Combustible plant dust is sucked down through the deck of a coating machine, and this part connects the suction hose to it from below. The deck is 2 mm sheet of 304 stainless, washed often and earthed; its hole will be cut to suit this part's bore. The hose ends in a conductive rubber cuff, 38 mm inside when relaxed and meant to be stretched by a twentieth, which has to be pushed on over 25 mm. The joint must leave no ledge where dust can settle, and no static charge may build up. The demand is 30 a year.

A cuff of 38 mm stretched by a twentieth sits on 40 mm, so that is the outside diameter. A wall of 2 mm matches the deck's thickness, which makes the two easy to weld, and leaves a 36 mm bore. The deck's hole gets the same 36 mm, so dust meets no step on its way down.

The cuff covers 25 mm. I make the spigot 33 mm long, which leaves 8 mm between cuff and deck for the weld bead and keeps the rubber off it.

The material is 304 stainless like the deck. It stands up to washing, welds without a change of metal, and earths the conductive cuff through the deck.

It is a length sawn from standard tube. A flanged, screwed connection would need a seal and leave gaps for powder; an all-round weld does not.

The part in FreeCAD (millimetres):

```python
"""Deck spigot."""

import FreeCAD as App
import Part
from FreeCAD import Vector

SPIGOT_L = 33
SPIGOT_WALL = 2
HOSE_D = 40

outer = Part.makeCylinder(HOSE_D / 2, SPIGOT_L)
bore = Part.makeCylinder(HOSE_D / 2 - SPIGOT_WALL, SPIGOT_L)
spigot = outer.cut(bore)

result = spigot
Part.show(result)
```
